- Job: middle housing of a closed, fan-cooled 80 W motor. It holds the stator core, joins two end shields and sheds up to 120 W.
- Datum: front joint face. The rear joint face is 103 mm behind it.
- Stator core: 90.1 mm outside (+0.095 / 0), from 19 to 79 mm. It must not turn under 0.51 N m or shift, even hot. The frame may be heated for fitting.
- Shield registers, 4 mm long: 88.48 mm in front, 89.98 mm behind.
- Shield screws: four M5 at each end, on a 54 mm radius at 0, 90, 180 and 270°, reaching up to 9.8 mm in.
- Cable: lies in the rear joint face, parallel to y at x = 23 mm. Its 9.6 mm soft sleeve needs squeezing to 9 mm.
- Rating plate: 56 x 40 mm, two 2.5 mm pins 45 mm apart along the axis.
- Cooling air comes from the rear, 51 to 59 mm from the axis.
- Room: 145 mm circle. Lint and splashes.
- 5,000 a year.

Heat and the many outside features point to die-cast A380 aluminium: fins, lugs, plate posts and half the cable seat come out of one die. Four slides form the outside, so the fins of each quarter stand parallel to their slide's pull, 1.6 mm thick at the tip with 2.5° draft. The sixteen long ones reach 57.5 mm from the axis, into the air stream.

The tube is 97 mm outside with a 90 mm H7 bore, which leaves the core 0.065 to 0.195 mm tight. Aluminium outgrows steel when warm, so the fit alone isn't trusted. The bore narrows to 88.5 mm over the first 19 mm, giving the core a shoulder and the front shield its register. An M5 hole, its axis 1.7 mm behind the core's end, takes a cone-point screw that wedges the core forward.

The lugs are tapped 11 mm deep, past the screws' 9.8 mm. Bore and faces are turned after casting.

The model, in FreeCAD:

```python
"""Frame. The origin is on the axis at mid-length, 51.5 mm behind the front joint face; +z points to the rear."""

import math
import FreeCAD as App
import Part
from FreeCAD import Vector

SHIELD_L = 28
FRAME_L, FRAME_D, FRAME_BORE = 103, 97, 90
FIN_R, FIN_END_R, FIN_RUN, FIN_END_RUN = 57.5, 55, 16, 2.2
FIN_PITCH, FIN_TIP, FIN_DRAFT, FIN_ROOT = 11.5, 1.6, 2.5, 0.8
SHORT_FIN_L, SHORT_FIN_R, FIN_POST_D, FIN_END_D = 55, 55.5, 3.6, 2
LUG_R, LUG_W, LUG_L, LUG_WALL_L, LUG_BOSS_D, LUG_BOSS_AT, LUG_DOME = 58.5, 12.5, 7.5, 18.5, 8, 11, 3
SCREW_R, SCREWS = 54, 4
LUG_TAP, LUG_DRILL = 11, 12.5
SPARE_POST_D, SPARE_POST_Y, SPARE_POST_AT, SPARE_HOLE_D = 5.5, 7.5, 3.6, 2.6  # cored posts beside the rear lugs
STEP_AT, FRONT_BORE = 19, 88.5  # the bore is narrower at the front, and the stator seats on that shoulder
SET_SCREW_ANGLE = 180
SET_BOSS_R = 54
SET_OFFSET = 1.7
M5 = 5
M5_CORE = 4.2
DRAFT = 2
PLATE_R = 57.8
PLATE_ANGLE = 17.5
PIN_PITCH = 45
PIN_D = 2.5
PIN_POST_D = 6.5
PIN_DRILL = 5.8
LEAD_X = 2 * FIN_PITCH
GROMMET_SEAT_D = 9
GROMMET_FROM = 32.5
LEAD_IN = 0.5
SHEET_T, SHEETS = 0.5, 120
FRAME_AT = SHIELD_L + FRAME_L / 2
STACK_L = SHEETS * SHEET_T
STACK_AT = SHIELD_L + STEP_AT
SET_SCREW_AT = STACK_AT + STACK_L + SET_OFFSET


def slope(degrees):
    return math.tan(math.radians(degrees))


def turned(corners):
    """A body of revolution about z from its (radius, z) corners."""
    outline = Part.makePolygon([Vector(r, 0, z) for r, z in corners + corners[:1]])
    return Part.Face(outline).revolve(Vector(0, 0, 0), Vector(0, 0, 1), 360)


def about_z(body, angle):
    return body.rotated(Vector(0, 0, 0), Vector(0, 0, 1), angle)


def mirrored(body):
    """The mirror image of a body in the plane z = 0."""
    return body.mirror(Vector(0, 0, 0), Vector(0, 0, 1))


def upright(body):
    """The straight edges along z."""
    return [e for e in body.Edges if isinstance(e.Curve, Part.Line) and abs(e.Curve.Direction.z) > 0.999]


def drilled(d, depth, thread=0, tapped=0):
    """A blind hole along -z with its drill point, and its thread at the major diameter."""
    mouth = [(thread / 2, 0), (thread / 2, -tapped), (d / 2, -tapped)] if thread else [(d / 2, 0)]
    return turned([(0, 0), *mouth, (d / 2, -depth), (0, -depth - d / 2 * slope(31))])


def drafted_post(d, height, foot, seam=0):
    """A round post along x; its seam is turned from +z by the given angle."""
    r = d / 2 + 0.4
    post = Part.makeCone(r, r - height * slope(DRAFT), height, foot, Vector(1, 0, 0))
    return post.rotated(foot, Vector(1, 0, 0), seam)


def drafted_pad(foot, corners, height):
    """A pad along x on the plane x = foot, from its (y, z, radius) corners: square ones, counterclockwise."""
    points = [Vector(foot, y, z) for y, z, _ in corners]
    faces, bends = [], []
    for i, corner in enumerate(points):
        radius = corners[i][2]
        u = (corner - points[i - 1]).normalize()
        v = (points[(i + 1) % len(points)] - corner).normalize()
        turn = u.cross(v).x  # -1 at an inner corner
        bend = []
        for level in (0, height):
            inset = turn * level * slope(DRAFT)
            r = radius - inset if radius else 0
            p = corner + Vector(level, 0, 0) + (v - u) * inset
            bend.append((p - u * r, p + (v - u) * (r * (1 - math.sqrt(0.5))), p + v * r))
        if radius:
            edge = Part.LineSegment(bend[0][0], bend[1][0]).toShape()
            faces += edge.revolve(corner + (v - u) * radius, Vector(turn, 0, 0), 90).Faces
        bends.append(bend)

    rims = [], []
    for bend, after in zip(bends, bends[1:] + bends[:1]):
        for rim, (start, middle, end), (goal, _, _) in zip(rims, bend, after):
            if (end - start).Length > 0.001:
                rim.append(Part.Arc(start, middle, end).toShape())
            rim.append(Part.LineSegment(end, goal).toShape())
        side = [bend[0][2], after[0][0], after[1][0], bend[1][2], bend[0][2]]
        faces.append(Part.Face(Part.makePolygon(side)))
    faces += [Part.Face(Part.Wire(rim)) for rim in rims]
    return Part.Solid(Part.Shell(faces))


def frame_side(post_d):
    """The lugs and posts that one slide of the die forms."""
    half, root = FRAME_L / 2, FRAME_D / 2 - 2

    # a domed boss covers the end of the thread, and only the dome stands clear of the walls
    boss_h = LUG_R - root - 0.8
    r = LUG_BOSS_D / 2 + 0.4 - (boss_h - LUG_DOME) * slope(DRAFT)
    low, high = half - LUG_BOSS_AT, half - LUG_BOSS_D / 2 - 1
    slot = Part.Wire([
        Part.LineSegment(Vector(root, r, low), Vector(root, r, high)).toShape(),
        Part.Arc(Vector(root, r, high), Vector(root, 0, high + r), Vector(root, -r, high)).toShape(),
        Part.LineSegment(Vector(root, -r, high), Vector(root, -r, low)).toShape(),
        Part.Arc(Vector(root, -r, low), Vector(root, 0, low - r), Vector(root, r, low)).toShape(),
    ])
    boss = Part.Face(slot).extrude(Vector(boss_h, 0, 0))
    boss = boss.makeFillet(LUG_DOME, [e for e in boss.Edges if e.CenterOfMass.x > root + boss_h - 0.01])

    w, bottom = LUG_W / 2 + 0.5, half - LUG_L - 0.5
    lug = drafted_pad(
        root,
        [(-w, bottom, 1.2), (w, bottom, 1.2), (w, half + 1, 0), (-w, half + 1, 0)],
        LUG_R - root + 1,
    )

    # two walls run out behind the lug, and the short fins end in posts
    w, bottom, gap = LUG_W / 2, half - LUG_WALL_L, LUG_W / 2 - FIN_TIP - 1.2
    walls = drafted_pad(
        root,
        [
            (-w, bottom, 1),
            (-gap, bottom, 0),
            (-gap, bottom + 2, 1),
            (gap, bottom + 2, 1),
            (gap, bottom, 0),
            (w, bottom, 1),
            (w, half - 1, 0),
            (-w, half - 1, 0),
        ],
        SHORT_FIN_R - root + 0.1,
    )
    posts = [
        drafted_post(post_d, SHORT_FIN_R - root + 0.1, Vector(root, y, SHORT_FIN_L / 2))
        for y in (-FIN_PITCH / 2, FIN_PITCH / 2)
    ]
    end = [boss, lug, walls, *posts]

    # the seam of the spare post lies inside the lug
    spare_post = drafted_post(
        SPARE_POST_D, LUG_R - root - 1.2, Vector(root, SPARE_POST_Y, half - SPARE_POST_AT), 90
    )
    spare_r = SPARE_HOLE_D / 2 + 0.2
    spare_hole = Part.makeCone(
        spare_r,
        spare_r - 4 * slope(2 * DRAFT),
        4,
        Vector(LUG_R, SPARE_POST_Y, half - SPARE_POST_AT),
        Vector(-1, 0, 0),
    )
    return (
        spare_post.multiFuse(end + [mirrored(part) for part in end])
        .cut(spare_hole)
        .common(about_z(Part.makeCylinder(LUG_R, FRAME_L, Vector(0, 0, -half)), 180))
    )


def finned_tube(fins, length):
    """The tube with fins of these (row, tip radius), each parallel to the pull of its slide."""
    tube = FRAME_D / 2
    # the seam of the cylinder lies under the first fin
    seam = math.degrees(math.asin(fins[0][0] * FIN_PITCH / tube))
    body = about_z(Part.makeCylinder(tube, length, Vector(0, 0, -length / 2)), seam)
    all_fins = []
    for row, tip_r in fins:
        y = row * FIN_PITCH
        tip, root = math.sqrt(tip_r**2 - y**2), math.sqrt((tube - 3) ** 2 - y**2)
        foot = FIN_TIP / 2 + (tip - root) * slope(FIN_DRAFT)
        corners = [(root, -foot), (tip, -FIN_TIP / 2), (tip, FIN_TIP / 2), (root, foot), (root, -foot)]
        section = Part.makePolygon([Vector(a, b, -length / 2) for a, b in corners])
        fin = Part.Face(section).extrude(Vector(0, 0, length))
        fin = fin.makeFillet(0.6, [e for e in upright(fin) if e.CenterOfMass.x > tip - 0.01])
        for i in range(SCREWS):
            for side in (y, -y):
                all_fins.append(about_z(fin.translated(Vector(0, side, 0)), i * 360 / SCREWS))
    body = body.multiFuse(all_fins).removeSplitter()
    roots = [e for e in upright(body) if math.hypot(e.CenterOfMass.x, e.CenterOfMass.y) < tube + 0.01]
    return body.makeFillet(FIN_ROOT, roots)


def frame_body():
    half, tube = FRAME_L / 2, FRAME_D / 2

    # the fins run down to both ends, with a bend of radius 80 at the start of each run
    crest_r, crest_z = FIN_R + 0.3, half - FIN_RUN
    angle = math.atan2(crest_r - FIN_END_R, FIN_RUN - FIN_END_RUN)
    bend = 80 * math.tan(angle / 2)
    bend_r, bend_z = crest_r - bend * math.sin(angle), crest_z + bend * math.cos(angle)
    mid_r = crest_r - 80 * (1 - math.cos(angle / 2))
    mid_z = crest_z - bend + 80 * math.sin(angle / 2)
    outline = Part.Wire([
        Part.makePolygon([
            Vector(0, 0, -half),
            Vector(tube + 0.5, 0, -half),
            Vector(FIN_END_R, 0, FIN_END_RUN - half),
            Vector(bend_r, 0, -bend_z),
        ]),
        Part.Arc(
            Vector(bend_r, 0, -bend_z), Vector(mid_r, 0, -mid_z), Vector(crest_r, 0, bend - crest_z)
        ).toShape(),
        Part.LineSegment(Vector(crest_r, 0, bend - crest_z), Vector(crest_r, 0, crest_z - bend)).toShape(),
        Part.Arc(
            Vector(crest_r, 0, crest_z - bend), Vector(mid_r, 0, mid_z), Vector(bend_r, 0, bend_z)
        ).toShape(),
        Part.makePolygon([
            Vector(bend_r, 0, bend_z),
            Vector(FIN_END_R, 0, half - FIN_END_RUN),
            Vector(tube + 0.5, 0, half),
            Vector(0, 0, half),
            Vector(0, 0, -half),
        ]),
    ])
    envelope = Part.Face(outline).revolve(Vector(0, 0, 0), Vector(0, 0, 1), 360)

    # the short fins stand only on the middle length of the tube
    long_fins = [(1.5, FIN_R), (2.5, FIN_R)]
    end_l = (FRAME_L - SHORT_FIN_L) / 2
    tube_end = finned_tube(long_fins, end_l)
    body = (
        finned_tube([*long_fins, (0.5, SHORT_FIN_R)], SHORT_FIN_L)
        .multiFuse([
            tube_end.translated(Vector(0, 0, half - end_l / 2)),
            tube_end.translated(Vector(0, 0, end_l / 2 - half)),
        ])
        .removeSplitter()
        .common(envelope)
    )

    body = body.fuse(frame_side(FIN_END_D))  # under the rating plate the short fins are only rounded off
    side = frame_side(FIN_POST_D)
    for i in range(1, SCREWS):
        body = body.fuse(about_z(side, i * 360 / SCREWS))

    # posts for the rating plate
    below_plate = Part.makeBox(PLATE_R, PLATE_R, FRAME_L, Vector(0, -PLATE_R / 2, -half))
    below_plate = about_z(below_plate, PLATE_ANGLE)
    post_y = (PLATE_R - 3) * math.sin(math.radians(PLATE_ANGLE))
    for z in (-PIN_PITCH / 2, PIN_PITCH / 2):
        plate_post = drafted_post(PIN_POST_D, PLATE_R - tube + 5, Vector(tube - 5, post_y, z), 90)
        body = body.fuse(plate_post.common(below_plate))

    # set screw's boss at the end of two short fins
    w, h, z = FIN_PITCH / 2, M5 + 1.5, SET_SCREW_AT - FRAME_AT
    set_boss = drafted_pad(
        tube - 2,
        [(-w, z - h, 0), (w, z - h, 0), (w, z + h, 0), (-w, z + h, 0)],
        SET_BOSS_R - tube + 2,
    )
    body = body.fuse(about_z(set_boss, SET_SCREW_ANGLE))

    # stepped bore with a lead-in at each end
    bore = turned([
        (0, -half),
        (FRONT_BORE / 2 + LEAD_IN, -half),
        (FRONT_BORE / 2, -half + LEAD_IN),
        (FRONT_BORE / 2, -half + STEP_AT),
        (FRAME_BORE / 2, -half + STEP_AT),
        (FRAME_BORE / 2, half - LEAD_IN),
        (FRAME_BORE / 2 + LEAD_IN, half),
        (0, half),
    ])
    # the seam of the bore runs into the seat of the lead
    return body.cut(about_z(bore, math.degrees(math.acos(LEAD_X / (FRAME_BORE / 2)))))


SET_HOLE_L = SET_BOSS_R - FRAME_BORE / 2 + 1.5

frame = frame_body()

lug_hole = drilled(M5_CORE, LUG_DRILL, M5, LUG_TAP)
rear_hole = lug_hole.translated(Vector(SCREW_R, 0, FRAME_L / 2))
front_hole = mirrored(lug_hole).translated(Vector(SCREW_R, 0, -FRAME_L / 2))
for i in range(SCREWS):
    for hole in (rear_hole, front_hole):
        frame = frame.cut(about_z(hole, i * 360 / SCREWS))

pin_hole = drilled(PIN_D, PIN_DRILL).rotated(Vector(0, 0, 0), Vector(0, 1, 0), 90)
for z in (-PIN_PITCH / 2, PIN_PITCH / 2):
    frame = frame.cut(about_z(pin_hole.translated(Vector(PLATE_R, 0, z)), PLATE_ANGLE))

set_hole = Part.makeCylinder(
    M5 / 2,
    2 * SET_HOLE_L,
    Vector(SET_BOSS_R - SET_HOLE_L, 0, SET_SCREW_AT - FRAME_AT),
    Vector(1, 0, 0),
)
frame = frame.cut(about_z(set_hole, SET_SCREW_ANGLE))

# the lead's axis runs along y in the joint face
lead_seat = Part.makeCylinder(
    GROMMET_SEAT_D / 2,
    LUG_R - GROMMET_FROM,
    Vector(LEAD_X, GROMMET_FROM, FRAME_L / 2),
    Vector(0, 1, 0),
)
frame = frame.cut(lead_seat)

result = frame.removeSplitter()
Part.show(result)
```
